- Closes the oil-filled gear case at a robot's elbow and carries one end of a layshaft. Datum: main shaft's axis on the cover's joint face; heights run outward.
- Housing flange: R151 at the origin, R108 at (247.5, 0), joined by tangents.
- Twelve M8 threads: (340.5, ±33.9), (264.7, ±97.5), (145, ±118), (24.7, ±139.8), (−71, ±123), (−133.4, ±48.6). Ø8 dowels: (205, 108), (85, −129).
- Main shaft Ø70 passes out through the cover and turns in a 70 × 90 × 10 lip seal. A Ø84 funnel on its end turns with it, from height 69.6 up.
- Layshaft at (139.5, 0): taper bearing cup Ø47, its shimmed back at height 42.35, its cage needing Ø41 × 2.5 behind. About 10 kN across at peak torque.
- A gear of Ø194.6 on the layshaft reaches height 23.6. Its mate, the motor's pinion of Ø29.4 at (247.5, 0), reaches 24.6.
- Oil is filled and checked here. +Y is down when the shaft lies level.
- 2,000 a year.

The cover needs a deep, curved shape and one accurate bearing seat. Sand-cast A356 gives the shape with cheap patterns, and keeps weight off the elbow. The joint face, seal bore and bearing seat are then machined.

The flange is 13 mm thick and the dome 54 mm high. The cavity is 28 mm deep, so the gear runs 4.4 mm from its floor and the motor's pinion 3.4 mm. It starts 25 mm in from the edge, which leaves 3 mm beside the gear at its tightest.

The roof is 26 mm thick, because both bores are sunk in it. The cup seat is 46.96 mm for a press fit and 14.35 mm deep, with the cage's room behind. The cup itself is 12 mm wide, so at 10 kN the seat bears 10,000 / (47 × 12) = 18 MPa.

A boss rises to 68 mm round the shaft, 1.6 mm short of the funnel, with a 74 mm passage beyond the seal. Two reamed holes place the bearing true to its partner in the housing. Two M16 × 1.5 ports in the roof serve the oil.

The model, in build123d:

```python
"""Gear cover."""

from collections import namedtuple
from functools import cache
from math import acos, cos, degrees, radians, sin, tan
from build123d import *

WAYS = {"+X": (1, 0, 0), "-X": (-1, 0, 0), "+Y": (0, 1, 0), "-Y": (0, -1, 0), "+Z": (0, 0, 1), "-Z": (0, 0, -1)}
Thread = namedtuple("Thread", "pitch core clear head key spot")
METRIC = {3: Thread(0.5, 2.5, 3.4, 5.5, 2.5, 6.5), 4: Thread(0.7, 3.3, 4.5, 7, 3, 8), 6: Thread(1, 5, 6.6, 10, 5, 11),
          8: Thread(1.25, 6.8, 9, 13, 6, 15), 10: Thread(1.5, 8.5, 11, 16, 8, 18), 12: Thread(1.75, 10.2, 13.5, 18, 10, 20),
          16: Thread(2, 14, 17.5, 24, 14, 26)}  # ISO 4762 screws, ISO 273 holes
Holes = namedtuple("Holes", "face points d depth screw thread pitch sink lead ream coned", defaults=(0, 0, 0, 0, 0, False, False))
Seat = namedtuple("Seat", "face d depth cored fit ground", defaults=(False, False))  # a milled round face or bore; cored: roughly the hole that it starts from, unused here
Land = namedtuple("Land", "face length width")  # a milled flat face
Gear = namedtuple("Gear", "module teeth start end shift", defaults=(0,))
Ring = namedtuple("Ring", "bore d width")
Gasket = namedtuple("Gasket", "free fitted")


def facing(way, x=0, y=0, z=0):
    """The plane through a point that looks that way."""
    return Plane((x, y, z), x_dir=(0, 1, 0) if "X" in way else (1, 0, 0), z_dir=WAYS[way])


def polar(radius, angle, centre=(0, 0)):
    return centre[0] + radius * cos(radians(angle)), centre[1] + radius * sin(radians(angle))


def flipped(points):
    """The same points, seen from the opposite face."""
    return [(u, -v, *rest) for u, v, *rest in points]


def both_sides(points):
    return [*points, *flipped([p for p in points if p[1]])[::-1]]


def cleared(face, points, size, wall, sink=0, lead=0):
    return Holes(face, points, METRIC[size].clear, wall + 1, size, sink=sink, lead=lead)


def reamed(face, points, d, depth):
    return Holes(face, points, d, depth, ream=True)


def oil_port(face, points, depth, sink=1):
    return Holes(face, points, 14.5, depth, 16, 16, 1.5, sink=sink, lead=4 * sink)  # DIN 908 M16x1.5


STOCK, LEAD_IN, DRAFT = 4, 0.6, 1.5
PRESS = 0.04
DOWEL_PLAY = 0.03
OIL_GASKET = Gasket(0.5, 0.4)
LAY_SHIM = Ring(41, 46.8, 0.5)
MAIN_BEARING = Ring(100, 140, 25)
LAY_BEARING = Ring(20, 47, 15.25)
CAGE_ROOM = {MAIN_BEARING: (131, 5), LAY_BEARING: (41, 2.5)}  # diameter and depth that stay free behind a cup
CENTRE_SEAL = Ring(70, 90, 10)
ROLL_WHEEL, LAY_PINION = Gear(3, 81, -258, -210, -0.35), Gear(3, 12, -260, -209, 0.35)
LAY_WHEEL = Gear(2, 96, -304, -284, -0.35)
ROLL_PINION = Gear(2, 12, 28, 50, 0.35)
LAY_Y = ROLL_WHEEL.module * (ROLL_WHEEL.teeth + LAY_PINION.teeth) / 2
MOTOR_4_Y = LAY_Y + LAY_WHEEL.module * (LAY_WHEEL.teeth + ROLL_PINION.teeth) / 2
CASE_X = -280
LAY_REAR = -307
CASE_R = (151, 108)  # round the main shaft and round the motor's pinion
CASE_BOLTS = both_sides([polar(99, 20, (MOTOR_4_Y, 0)), polar(99, 80, (MOTOR_4_Y, 0)), (145, 118), polar(142, 80), polar(142, 120), polar(142, 160)])
CASE_DOWELS = [(205, 108), (85, -129)]


def cup_seat(face, bearing, depth, cored=0):
    """The bore that grips a taper bearing's cup, and the room for its cage behind it."""
    # Only MAIN_BEARING's seats are ground, and this cover has none
    d, more = CAGE_ROOM[bearing]
    return [Seat(face, d, depth + more, cored), Seat(face, bearing.d - PRESS, depth, d, True, ground=bearing is MAIN_BEARING)]


COVER_ROWS = [(-STOCK, 0), (13, 1), (14, 17), (33, 18.5), (46, 26), (54, 44)]  # height, set in from the flange
COVER_RIM, COVER_FLOOR, COVER_BOSS = 25, 28, [(0, 40), (68, 40), (60, 68, 6), (0, 68)]
COVER_CUTS = [Land(facing("-Z", x=102), 530, 324), Seat(facing("-Z", z=COVER_FLOOR), 74, 40.5, 0), Seat(facing("-Z", z=COVER_FLOOR), CENTRE_SEAL.d, 14, 70, True),
              *cup_seat(facing("-Z", x=LAY_Y, z=COVER_FLOOR), LAY_BEARING, CASE_X - OIL_GASKET.fitted - LAY_REAR + LAY_BEARING.width + LAY_SHIM.width - COVER_FLOOR)]
COVER_HOLES = {"bolts": cleared(facing("+Z", z=13), CASE_BOLTS, 8, 13 + STOCK, sink=1, lead=2), "dowels": reamed(facing("-Z"), flipped(CASE_DOWELS), 8 + DOWEL_PLAY, 15),
               "oil": oil_port(facing("+Z", z=54), [(70, -70), (70, 70)], 28)}


def outline(corners):
    """A flat face through corners (u, v) or (u, v, radius)."""
    with BuildSketch(mode=Mode.PRIVATE) as sketch:
        with BuildLine():
            Polyline(*[corner[:2] for corner in corners], close=True)
        make_face()
        for u, v, *radius in corners:
            if radius:
                fillet(sketch.vertices().sort_by_distance((u, v, 0))[0], radius[0])
    return sketch.face()


def panel(u0, u1, v0, v1, radius):
    return outline([(u0, v0, radius), (u1, v0, radius), (u1, v1, radius), (u0, v1, radius)])


def plate(length, width, radius):
    return panel(-length / 2, length / 2, -width / 2, width / 2, radius)


def oval(u0, r0, u1, r1):
    """Two circles on the u axis and their tangents."""
    angle = degrees(acos((r0 - r1) / (u1 - u0)))
    a, b, c, d = polar(r0, angle, (u0, 0)), polar(r0, -angle, (u0, 0)), polar(r1, -angle, (u1, 0)), polar(r1, angle, (u1, 0))
    with BuildSketch(mode=Mode.PRIVATE) as sketch:
        with BuildLine():
            ThreePointArc(a, (u0 - r0, 0), b)
            Line(b, c)
            ThreePointArc(c, (u1 + r1, 0), d)
            Line(d, a)
        make_face()
    return sketch.face()


def pad(sketch, plane, start, end, mode=Mode.ADD):
    """Extrudes a sketch between two heights over a plane."""
    return extrude(plane.offset(start) * sketch, end - start, dir=plane.z_dir, mode=mode)


def spin(profile, plane=Plane.XY, mode=Mode.ADD):
    """Revolves corners (radius, height) about a plane's normal."""
    return revolve(plane * (Plane.XZ * outline(profile)), Axis(plane.origin, plane.z_dir), mode=mode)


def drill(*patterns):
    """Cuts hole patterns: the drill with its point, the thread at its major diameter, the counterbore."""
    tools = []
    for holes in patterns:
        r, slope = holes.d / 2, 1 / tan(radians(59))
        wall = [(r, -holes.depth), (0, -holes.depth - r * slope)]
        if holes.thread:
            wall = [(holes.screw / 2, -holes.thread), (r, -holes.thread), *wall]
        if holes.sink:
            spot, inner = METRIC[holes.screw].spot / 2, wall[0][0]
            wall = [(spot, -holes.sink), (inner, -holes.sink - holes.coned * (spot - inner) * slope), *wall]
        tool = spin([(0, holes.lead), (wall[0][0], holes.lead), *wall], mode=Mode.PRIVATE)
        tools += [holes.face.location * Pos(point) * tool for point in holes.points]
    if tools:
        add(tools, mode=Mode.SUBTRACT)


def mill(*setups):
    """Takes the stock off a casting's lands and seats; a fitting seat gets a lead-in."""
    for cut in (cut for setup in setups for cut in setup):
        if isinstance(cut, Land):
            pad(plate(cut.length, cut.width, 10), cut.face, 0, STOCK + 1, Mode.SUBTRACT)
            continue
        r, lead = cut.d / 2, LEAD_IN * cut.fit
        mouth = [(r, -lead), (r + lead, 0), (r, 0)] if lead else []
        spin([(0, -cut.depth), (r, -cut.depth), *mouth, (r, STOCK + 1), (0, STOCK + 1)], cut.face, Mode.SUBTRACT)


def case_outline(inset=0):
    return oval(0, CASE_R[0] - inset, MOTOR_4_Y, CASE_R[1] - inset)


@cache
def gear_cover_casting():
    with BuildPart() as part:
        loft([Plane.XY.offset(z) * case_outline(inset) for z, inset in COVER_ROWS], ruled=True)
        spin(COVER_BOSS)
        extrude(Plane.XY.offset(-STOCK - 1) * case_outline(COVER_RIM), COVER_FLOOR + STOCK + 1, taper=2 * DRAFT, mode=Mode.SUBTRACT)
    return part.part


casting = gear_cover_casting()
cuts = [COVER_CUTS]
holes = COVER_HOLES.values()

with BuildPart() as part:
    add(casting)
    mill(*cuts)
    drill(*holes)

result = part.part
```
